Two of these, identical and face to face about the row's plane, form the skeleton of a twelve-channel pipette head that is autoclaved at 121 °C; 6,000 a year. Heights count from the cones' ends: twelve cylinders at 9 mm pitch have 8.2 mm flanges from 36.1 to 38, barrels that taper from 6.57 mm under the flange to 6.1 at 13, and cone roots of 5.55 mm at 12.3, and bear 30 N upward each, 3 mm pistons pass above them, and a tapered neck, 12.58 mm at 80.6 and widening 0.6 degrees a side, with an 8.5 mm bore that holds a spring and 4.1 mm cross holes at 85.4, carries the head, with a 6 mm rod below it and 6 mm springs standing at x = ±27 on 80.6. A 12.4 mm thick bar travels between 46 and 78, its 7 mm sleeve running on a 3.985 x 58 mm shaft that starts at 25, 10.6 mm behind the row, and a casing, 108.5 x 18.5 mm inside at the bottom and bulged at mid-width to clear the shaft, slides outside and stops up against 10.6.

I mould the half in PP-GF30, which takes the steam, as a 1.4 mm wall with shelves that all draw one way. The wall's inside is 6.7 mm from the row's plane, so the bar passes with 0.5 mm to spare. A slot 7.8 mm wide lets its sleeve through.

Two 1.4 mm shelves, 1.9 mm apart, pinch the flanges. Their draft narrows the gap toward the wall, which takes up play. A 30 N push puts 15 N on each half's shelf, about 4.7 mm from the wall, and gives some 20 MPa at its root.

Two bands, bored 0.08 mm under the neck's size, grip it, and a 3.95 mm peg locks it. Each half has pilot holes on one side and clearance holes on the other, so two identical pieces screw together. The shaft's lugs are reamed in line to 3.95 mm after moulding. Shoes near the bottom guide the casing.

The model, in CadQuery:

```python
"""Frame half. Two of these, face to face, pinch the cylinders' flanges and the neck; the rear one carries the guide shaft"""

from math import radians, tan
import cadquery as cq

SIDES = (-1, 1)
WALL = 1.4
RIB_DRAFT = 0.6
PILOT, CLEAR, SPOT, BOSS, CUP = 1.8, 2.5, 4.6, 4.6, 7.6  # holes and bosses for 2.2 mm tapping screws
CHANNELS, PITCH = 12, 9
CHANNEL_X = [(i - (CHANNELS - 1) / 2) * PITCH for i in range(CHANNELS)]
CONE_D = 4.75
CONE_TAPER = 0.07
CONE_L = 10
BORE_Z = 13.8
BARREL_D = 6.1
CYLINDER_TOP = 38
FLANGE_T = 1.9
PISTON_D = 3
GUIDE_D = 4
GUIDE_L = 58
GUIDE_Y = 10.6
GUIDE_Z = 25
LUG_T = 3
LUG_BORE = 3.95
SLEEVE_D = 7
FRAME_W, FRAME_Y, FRAME_TOP, BEAM_Z, SHOE_X, SHOE_Y = 105.6, 6.7, 90.5, 80.6, 54.1, 9.1
FRAME_SCREWS, FRAME_SEAT_Y = ((4 * PITCH, 41.6), (2 * PITCH, 86.9)), 3
NECK_D = 13
NECK_BORE = 8.5
GRIP = 0.08
NECK_FLANGE_T = 2.2
PEG_D = 4.1
PEG_Z = 85.4
BAND = 2.2
PUSHROD_W = 6
FLOOR_Z = 10.6
LID_TOP = 97
SPRING_X = 27
SOCKET_Z = 103
CASING_SPRING = (0.45, 6, 9, 21.5, LID_TOP - WALL - BEAM_Z)
GUIDE_LUG_Z = (GUIDE_Z, GUIDE_Z + GUIDE_L - LUG_T)
NECK_FOOT_D = NECK_D - 2 * (SOCKET_Z - NECK_FLANGE_T - BEAM_Z) * tan(radians(RIB_DRAFT))


def lean(length, angle=RIB_DRAFT):
    return abs(length) * tan(radians(angle))


def pair(*places):
    return [(s * x, z) for x, z in places for s in SIDES]


def at_y(y):
    """A workplane with x to the right and z up; it extrudes toward the front."""
    return cq.Workplane("XZ", origin=(0, y, 0))


def rib(width, z0, z1, y0, y1, x=0, draft=RIB_DRAFT):
    """A drafted block along y that has its sizes at y0."""
    height, shrink = z1 - z0, 2 * lean(y1 - y0, draft)
    return (
        at_y(y0)
        .center(x, (z0 + z1) / 2)
        .rect(width, height)
        .workplane(offset=y0 - y1)
        .rect(width - shrink, height - shrink)
        .loft()
    )


def pegs(places, d, tip, root):
    """Drafted bosses or holes along y at each (x, z), d across at the tip."""
    length = abs(root - tip)
    return cq.Workplane("XY").newObject(
        [
            cq.Solid.makeCone(d / 2, d / 2 + lean(length), length, cq.Vector(x, tip, z), cq.Vector(0, root - tip, 0))
            for x, z in places
        ]
    )


def holes(places, d, z0, z1):
    return cq.Workplane("XY", origin=(0, 0, z0)).pushPoints(places).circle(d / 2).extrude(z1 - z0)


def windows(places, width, height, radius):
    return at_y(back).pushPoints(places).rect(width, height).extrude(WALL).edges("|Y").fillet(radius)


back, row, thick = FRAME_Y + WALL, [(x, 0) for x in CHANNEL_X], lean(FRAME_Y)
shelves = (FLOOR_Z + thick, CYLINDER_TOP - FLANGE_T - WALL, CYLINDER_TOP)
beam = (BEAM_Z - WALL - thick, FRAME_TOP - WALL)

outline = [(s * x, z) for s in SIDES for x, z in [(FRAME_W / 2, FLOOR_Z), (FRAME_W / 2, 47), (SPRING_X + 6, FRAME_TOP + thick)][::s]]
frame = at_y(back).polyline(outline).close().extrude(WALL)
# the bar's sleeve passes
frame = frame.cut(at_y(back).center(0, GUIDE_Z + GUIDE_L / 2).rect(SLEEVE_D + 0.8, GUIDE_L - 2 * LUG_T).extrude(WALL))
frame = frame.cut(windows(pair((16.5, 23), (39, 23)), 19, 18, 3))
frame = frame.cut(windows(pair((22.5, 61)), 27, 26, 4))

for z, width in zip(shelves, (2 * SHOE_X, FRAME_W, FRAME_W)):
    frame = frame.union(rib(width - 2 * thick, z, z + WALL, 0, FRAME_Y, draft=-RIB_DRAFT))
for s in SIDES:  # the casing slides on these shoes and on the ends of the lowest shelf
    frame = frame.union(rib(3, FLOOR_Z + 0.5, FLOOR_Z + 2.5, back, SHOE_Y, x=s * CHANNEL_X[-1]))
# bridges the sleeve's slot
frame = frame.union(rib(SLEEVE_D + 5, CYLINDER_TOP - 6, CYLINDER_TOP + 6, FRAME_Y - WALL, FRAME_Y, draft=-RIB_DRAFT))
for z in beam:
    frame = frame.union(rib(2 * SPRING_X + 11.6, z, z + WALL, 0, FRAME_Y, draft=-RIB_DRAFT))
for x, _ in pair((NECK_D / 2 + 2, 0), (SPRING_X + 5, 0)):
    frame = frame.union(rib(1.2, BEAM_Z - 1, FRAME_TOP - 1, 0, FRAME_Y, x=x, draft=-RIB_DRAFT))
for z0, z1 in ((BEAM_Z - 0.5, BEAM_Z + BAND), (FRAME_TOP - BAND, FRAME_TOP - 0.5)):  # bands that grip the neck
    frame = frame.union(rib(NECK_D + 4, z0, z1, 0, FRAME_Y, draft=-RIB_DRAFT))
for z in GUIDE_LUG_Z:
    frame = frame.union(rib(GUIDE_D + 4, z, z + LUG_T, back, GUIDE_Y + 3.2))

left = [(-x, z) for x, z in FRAME_SCREWS]
frame = (
    frame.union(pegs(pair(*FRAME_SCREWS), BOSS, 0, FRAME_Y))
    .union(pegs(left, CUP - 0.6, FRAME_SEAT_Y - 1.1, FRAME_Y))
    .cut(pegs(left, SPOT, FRAME_SEAT_Y, back))
    .cut(pegs(left, CLEAR - 0.1, FRAME_SEAT_Y, 0))
    .cut(pegs(FRAME_SCREWS, PILOT - 0.1, back, 0))
)

neck_r, neck_l = (NECK_FOOT_D - GRIP) / 2, FRAME_TOP + 1 - BEAM_Z
neck = cq.Workplane(obj=cq.Solid.makeCone(neck_r, neck_r + lean(neck_l), neck_l, cq.Vector(0, 0, BEAM_Z)))
frame = (
    frame.cut(holes(row, CONE_D + CONE_TAPER * CONE_L + 0.25, FLOOR_Z - 1, BORE_Z))
    .cut(holes(row, BARREL_D + 0.6, BORE_Z, CYLINDER_TOP - 1))
    .cut(holes(row, PISTON_D + 0.6, CYLINDER_TOP - 1, CYLINDER_TOP + WALL + 0.3))
    .cut(holes([(0, 0)], PUSHROD_W + 0.6, beam[0] - 1, BEAM_Z))
    .cut(neck)
    .cut(holes(pair((SPRING_X, 0)), CASING_SPRING[1] + 0.6, beam[1] - 1, FRAME_TOP + 1))
    .union(pegs([(0, PEG_Z)], PEG_D - 0.15, NECK_BORE / 2 + 0.4, FRAME_Y))
    .cut(holes([(0, GUIDE_Y)], LUG_BORE, GUIDE_Z - 1, GUIDE_Z + GUIDE_L + 1))
)

result = frame
```
